This is the large gear between a stepping motor and the belt pulley of a wafer slide. It turns with the pulley and must also guide that side of the belt.

The datum is the pulley's end, measured along its axis. A spigot there is 15.04 mm in diameter and 5 mm long, and ends at the toothed rim, 18.6 mm across. The belt is 6 mm wide. Its back runs at 20.2 mm diameter and its edge starts 0.75 mm past the rim's face. The belt must not reach the gear teeth.

The motor's pinion is stainless steel, with 28 teeth of module 0.5 and 20° pressure angle. Its axis is 24.5 mm away and its teeth run from -0.5 to 5.5 mm. The reduction is 2.5:1, and the pinion gives at most 0.4 N m. A fixed bar passes 19.5 mm from the pulley's axis.

The pair runs without oil in a cleanroom. Yearly need: 60.

With 28 teeth on the pinion, a 2.5:1 reduction takes 70 teeth: 35 mm pitch diameter and 36 mm over the tips, which clears the fixed bar by 1.5 mm. The wheel is turned from C360 brass, and its teeth are hobbed true to the bore. Brass against stainless steel is an unlike pair, which seizes less readily when dry than steel on steel.

The teeth are 4 mm wide. The pinion pushes with 0.4 / 0.007 = 57 N, so a tooth bends with 57 / (4 x 0.5 x 0.43) = 66 MPa.

The last millimetre of the spigot carries a boss 22 mm across. It rises 0.9 mm above the belt's back and keeps the belt's edge off the gear teeth. Its rim is flared by 0.4 mm, so a wandering belt is led back instead of being scraped.

The 15 mm bore is a press fit, 0.04 mm tight. It has to pass on 1 N m, or 133 N at the spigot's surface.

The part in build123d (millimetres):

```python
"""Gear wheel."""

import math
from build123d import *

UP = Vector(0, 0, 1)
BOTH = (-1, 1)
CUT = Mode.SUBTRACT
BELT_PITCH = 2
BELT_CORD = 0.25


def polar(radius, angle):
    return radius * math.cos(math.radians(angle)), radius * math.sin(math.radians(angle))


def tip_radius(teeth):
    return round(teeth * BELT_PITCH / math.tau - BELT_CORD, 2)


MODULE = 0.5
WHEEL_TEETH = 70
WHEEL_FACE = 4
BACKLASH = 0.05
SMALL_TEETH = 30
SPIGOT_L = 5
SMALL_SPIGOT = 15
FLANGE_RISE, FLARE = 1.5, 0.4


def outline(corners, plane=Plane.XY):
    """A sketch through corners (u, v) or (u, v, radius)."""
    clockwise = sum(a[0] * b[1] - a[1] * b[0] for a, b in zip(corners, corners[1:] + corners[:1])) < 0
    with BuildSketch(plane) as sketch:
        Polygon(*[c[:2] for c in (corners[::-1] if clockwise else corners)], align=None)
        for u, v, radius in (c for c in corners if len(c) > 2):
            fillet(sketch.vertices().sort_by_distance((u, v, 0))[0], radius)
    return sketch.sketch


def turned(profile, mode=Mode.ADD):
    revolve(outline(profile, Plane.XZ), Axis.Z, mode=mode)


def tooth_gaps(teeth, z):
    """The gaps between involute teeth of 20 degrees; one tooth lies on +x."""
    pitch_r, pressure = MODULE * teeth / 2, math.radians(20)
    base_r, tip_r, root_r = pitch_r * math.cos(pressure), pitch_r + MODULE, pitch_r - 1.25 * MODULE

    def half(r):
        roll = math.acos(min(base_r / r, 1))
        return math.degrees((math.pi * MODULE / 2 - BACKLASH) / (2 * pitch_r) + math.tan(pressure) - pressure - math.tan(roll) + roll)

    with BuildSketch() as gap:
        with BuildLine():
            flanks = [ThreePointArc(*[polar(r, s * (180 / teeth - half(r))) for r in (root_r, pitch_r, tip_r + 0.1)]) for s in BOTH]
            for end in (0, 1):
                Line(flanks[0] @ end, flanks[1] @ end)
        make_face()
    with BuildSketch(Plane.XY.offset(z)) as sketch:
        with PolarLocations(0, teeth, 180 / teeth):
            add(gap.sketch)
    return sketch.sketch


def gear_radius(teeth):
    return MODULE * (teeth + 2) / 2


def flange_radius(teeth):
    return round(tip_radius(teeth) + FLANGE_RISE)


def gear_wheel_profile():
    """Its flared boss is the drive pulley's second flange, and keeps the belt's edge off the teeth."""
    hole, tip, rim = SMALL_SPIGOT / 2, gear_radius(WHEEL_TEETH), flange_radius(SMALL_TEETH)
    return [(hole, 0), (tip, 0), (tip, WHEEL_FACE), (rim, WHEEL_FACE), (rim, SPIGOT_L - FLARE), (tip_radius(SMALL_TEETH), SPIGOT_L), (hole + 0.3, SPIGOT_L), (hole, SPIGOT_L - 0.3)]


with BuildPart() as wheel:
    turned(gear_wheel_profile())
    extrude(tooth_gaps(WHEEL_TEETH, 0), WHEEL_FACE, dir=UP, mode=CUT)

result = wheel.part
```
